- Lower half of the cover round a spraying drone's centre frame; keeps off spray, hose water and sun. 300 a year.
- Datum: body centre, z up, nose toward −y.
- Upper cover: edge at z −12, corners in each quadrant (186, 49), (168, 70), (153, 151), (54, 208). A 1.5 mm foam strip in the seam is squeezed to 1. Its four screws enter at (±160, ±110, −4) and need a hold 4 mm inside its face.
- Six arms, every 60° from +x: rubber collars need openings 69 wide down to z −27.5, in walls 186 out on ±x and 207 on the others.
- Leg sockets, 38 round, at (±108.2, ±131.5). Their flanges end at z −32, with M4 threads at (±75.5, ±130.8).
- Frame underside: z −27.
- Cable plugs for 32 mm holes at (0, 0) and (0, 75); M6 antenna studs at (±148, 70); a hose manifold below, screwed at (0, 26.5) and (0, 48.5).

The shell lives in sun and crop spray and carries little, so I mould it in ASA with 2 mm walls. The side walls have 3° of draft. In the arm openings, cavity and core can then shut on each other, and the tool needs no slides.

The floor's upper face bears against the underside of the socket flanges at z −32, where four screws hold it. The holes round the sockets are 40 mm, which leaves a gap of at least 1 mm. But the flanges reach at least 21 mm from the sockets' axes, so they lie over these holes all round and shut them: these gaps neither drain nor vent the inside. Four open 8 mm holes in the floor at (±150, ±50), clear of the flanges, do both. The frame lies 5 mm over them and stops a jet from below.

The rim stops at z −13 to leave the seam its 1 mm. Four lugs, 10 mm wide at the top, rise past it to z 2 and take the cover's screws. Their holes, for hot-set M3 inserts, are drilled after moulding, because a sideways hole would need a slide. Two bosses with cored pilot holes take the manifold's screws and end 0.3 mm under the frame.

The part in build123d (millimetres):

```python
"""Lower shell."""

import math
from functools import cache
from build123d import *

ARMS = 6
SIDE_ARMS = (0, 3)
CLEAR = {3: 3.4, 4: 4.5, 5: 5.5, 6: 6.6}  # clearance holes; each screw that goes into a metal thread without a lock nut gets thread locker
SHELL_WALL, SHELL_DRAFT, SHELL_CORNER = 2, 3, 10  # in the collars' notches, cavity and core shut on each other at this draft
SEAM_Z, SHELL_FLOOR_Z = -12, -34
SEAL_GAP = 1
RIM_Z = SEAM_Z - SEAL_GAP
SIDE_FACE, SIDE_FACE_HALF = 186, 49  # the faces that the side stubs pass
SLANT_FACE, SLANT_FACE_HALF = 207, 57  # the faces that the front and rear stubs pass
SHELL_WAIST = (168, 70)
LUG_W, LUG_T, LUG_TOP, LUG_SCREW_Z, LUG_GAP = 10, 3.4, 2, -4, 2  # lugs that the canopy is screwed to
PLATE_T = 2
STUB_W = 64
STUB_H = 50
STUB_CORNER = 7
ROOT_SCREW_X = (120, 144, 168)
COLLAR_NECK = 2.5
GROMMET_AT = ((0, 0), (0, 75))
GROMMET_HOLE = 32
MANIFOLD_Y, MANIFOLD_SCREW_Y = 37.5, 11
LINK_ANTENNA_AT = (148, 70)
DRAIN_AT, DRAIN_HOLE = (150, 50), 8  # these drain and vent the inside, as the socket flanges shut the holes round the sockets
LEG_ON_ARM = (ROOT_SCREW_X[2], 28)
LEG_X, LEG_Y = (LEG_ON_ARM[0] / 2 + LEG_ON_ARM[1] * math.sqrt(3) / 2, LEG_ON_ARM[1] / 2 - LEG_ON_ARM[0] * math.sqrt(3) / 2)
SOCKET_D = 38
SHELL_SCREW_ON_ARM = (151, 0)
Z = Vector(0, 0, 1)


def sin(a):
    return math.sin(math.radians(a))


def cos(a):
    return math.cos(math.radians(a))


def tan(a):
    return math.tan(math.radians(a))


def turned(x, y, a):
    return x * cos(a) - y * sin(a), x * sin(a) + y * cos(a)


def both_sides(half):
    """An outline from its right half, which runs from front to rear."""
    return [*half, *[(-x, y) for x, y in reversed(half) if x]]


def inset_outline(points, by):
    """An anticlockwise outline with each side moved inward."""
    out = []
    for a, b, c in zip([points[-1], *points], points, [*points[1:], points[0]]):
        n, m = [Vector(p[1] - q[1], q[0] - p[0]).normalized() for p, q in ((a, b), (b, c))]
        shift = (n + m) * (by / (1 + n.dot(m)))
        out.append((b[0] + shift.X, b[1] + shift.Y))
    return out


def outline(points, radius=0.0, plane=Plane.XY):
    """A polygon with rounded corners; a point's third number is its own radius."""
    with BuildSketch() as sketch:
        with BuildLine():
            Polyline(*[p[:2] for p in points], close=True)
        make_face()
        for p in points:
            if r := p[2] if len(p) > 2 else radius:
                fillet(sketch.vertices().sort_by_distance((*p[:2], 0))[0], r)
    face = sketch.face()
    return plane * (face if face.normal_at().Z > 0 else -face)


def eased_outline(points, by, radius, plane):
    """A rounded outline moved inward, its arcs staying concentric."""
    convex = [(b[0] - a[0]) * (c[1] - b[1]) > (b[1] - a[1]) * (c[0] - b[0]) for a, b, c in zip([points[-1], *points], points, [*points[1:], points[0]])]
    return outline([(*p, radius - by if out else radius + by) for p, out in zip(inset_outline(points, by), convex)], plane=plane)


def level(z):
    return Plane.XY.offset(z)


def station(x):
    """The plane across the arm at x: sketches are in (y, z)."""
    return Plane.YZ.offset(x)


def rod(d, at, along, length, mode=Mode.ADD):
    """A round boss on the piece in hand."""
    add(Solid.make_cylinder(d / 2, length, Plane(at, z_dir=along)), mode=mode)


def bore(d, at, along, depth):
    rod(d, at, along, depth, Mode.SUBTRACT)


def rectangle(x0, x1, y0, y1):
    return [(x0, y0), (x1, y0), (x1, y1), (x0, y1)]


def shell_outline():
    near, far = turned(SLANT_FACE, -SLANT_FACE_HALF, 60), turned(SLANT_FACE, SLANT_FACE_HALF, 60)
    quarter = [(SIDE_FACE, SIDE_FACE_HALF), SHELL_WAIST, near, far]
    return both_sides([*[(x, -y) for x, y in reversed(quarter)], *quarter])


def shell_section(z, inset):
    return eased_outline(shell_outline(), inset + abs(z - SEAM_Z) * tan(SHELL_DRAFT), SHELL_CORNER, level(z))


@cache
def tray_body(inset=0.0):
    rim = -shell_section(RIM_Z, inset)
    with BuildPart() as body:
        extrude(rim, RIM_Z - SHELL_FLOOR_Z - inset, taper=SHELL_DRAFT)
        fillet(body.faces().sort_by(Axis.Z)[0].edges(), 3.5 - inset)
    return body.part


def shell_face(arm):
    return SIDE_FACE if arm in SIDE_ARMS else SLANT_FACE


def lug_planes():
    """The canopy's outside at its four screws, looking outward."""
    a, b = Vector(SHELL_WAIST), Vector(turned(SLANT_FACE, -SLANT_FACE_HALF, 60))
    out = (b - a).cross(Z).normalized()
    at = (a + b) / 2 - out * (LUG_SCREW_Z - SEAM_Z) * tan(SHELL_DRAFT)
    way = out * cos(SHELL_DRAFT) + Z * sin(SHELL_DRAFT)
    return [Plane((s * at.X, t * at.Y, LUG_SCREW_Z), x_dir=(-t * way.Y, s * way.X, 0), z_dir=(s * way.X, t * way.Y, way.Z)) for s in (1, -1) for t in (1, -1)]


@cache
def stub_notches(side):
    """The openings for the collars, above (1) or below (-1) the seam."""
    half, end = STUB_W / 2 + COLLAR_NECK, side * (STUB_H / 2 + COLLAR_NECK)
    lean = abs(end - SEAM_Z) * tan(1)
    shape = [(-half, SEAM_Z - side), (half, SEAM_Z - side), (half - lean, end, STUB_CORNER + 2), (lean - half, end, STUB_CORNER + 2)]
    faces = [Rot(0, 0, 60 * k) * outline(shape, plane=station(shell_face(k) - 7)) for k in range(ARMS)]
    return [Solid.extrude(f, Vector(turned(12, 0, 60 * k))) for k, f in enumerate(faces)]


def lug_frame(p, z):
    """Level, on the inside of the wall at the seam behind a screw: x points outward."""
    out = Vector(p.z_dir.X, p.z_dir.Y).normalized()
    return Plane(Vector(p.origin.X, p.origin.Y, z) + out * ((LUG_SCREW_Z - SEAM_Z) * tan(SHELL_DRAFT) - SHELL_WALL), x_dir=out, z_dir=Z)


def four_corners(x, y):
    return [(s * x, t * y) for s, t in ((1, 1), (-1, 1), (-1, -1), (1, -1))]


def link_antennas():
    return [(s * LINK_ANTENNA_AT[0], LINK_ANTENNA_AT[1]) for s in (1, -1)]


def tray_openings():
    """Diameter and place of each hole in the lower shell's floor."""
    return ([(SOCKET_D + 2, p) for p in four_corners(LEG_X, LEG_Y)] + [(CLEAR[4], p) for p in four_corners(*turned(*SHELL_SCREW_ON_ARM, -60))]
            + [(GROMMET_HOLE, p) for p in GROMMET_AT] + [(CLEAR[6], p) for p in link_antennas()]
            + [(DRAIN_HOLE, p) for p in four_corners(*DRAIN_AT)])


@cache
def tray_fittings():
    """Four lugs for the canopy's screws and two bosses for the manifold's."""
    floor, lugs = SHELL_FLOOR_Z + SHELL_WALL - 0.5, []
    for p in lug_planes():
        face = -LUG_GAP - 0.03
        back = face - LUG_T - (LUG_SCREW_Z - SEAM_Z) * tan(SHELL_DRAFT)
        rows = ((floor, face + (SEAM_Z - floor) * tan(0.6)), (SEAM_Z, face), (LUG_TOP, face - (LUG_TOP - SEAM_Z) * tan(SHELL_DRAFT)))
        sections = [outline(rectangle(back - (LUG_SCREW_Z - z) * tan(0.6), x, -w, w), plane=lug_frame(p, z)) for z, x in rows for w in [LUG_W / 2 + (LUG_TOP - z) * tan(0.6)]]
        lugs.append(Solid.make_loft([f.outer_wire() for f in sections], ruled=True))
    bosses = [Solid.make_cone(3.3, 3.2, UNDERSIDE - 0.3 - floor, Plane((0, MANIFOLD_Y + s * MANIFOLD_SCREW_Y, floor))) for s in (1, -1)]
    return lugs + bosses


def manifold_pilots():
    """The cored holes for the manifold's thread-forming screws."""
    return [Solid.make_cone(1.12, 1.2, UNDERSIDE - SHELL_FLOOR_Z, Plane((0, MANIFOLD_Y + s * MANIFOLD_SCREW_Y, SHELL_FLOOR_Z))) for s in (1, -1)]


@cache
def tray_moulding():
    outer, inner, notches, fittings = tray_body(), tray_body(SHELL_WALL), stub_notches(-1), tray_fittings()
    with BuildPart() as tray:
        add(outer)
        add([inner, *notches], mode=Mode.SUBTRACT)
        add(fittings)
        add(manifold_pilots(), mode=Mode.SUBTRACT)
        for d, (x, y) in tray_openings():
            bore(d, (x, y, SHELL_FLOOR_Z - 1), Z, SHELL_WALL + 2)
    return tray.part


def tray_holes():
    """Holes in the lugs for heat-set M3 inserts, drilled after moulding."""
    return [(4, p.origin - p.z_dir * (SHELL_WALL + LUG_GAP), -p.z_dir) for p in lug_planes()]


@cache
def make_lower_shell():
    moulding = tray_moulding()
    with BuildPart() as tray:
        add(moulding)
        for d, at, along in tray_holes():
            bore(d, at - along, along, 9)
    return tray.part


UNDERSIDE = -STUB_H / 2 - PLATE_T

result = make_lower_shell()
```
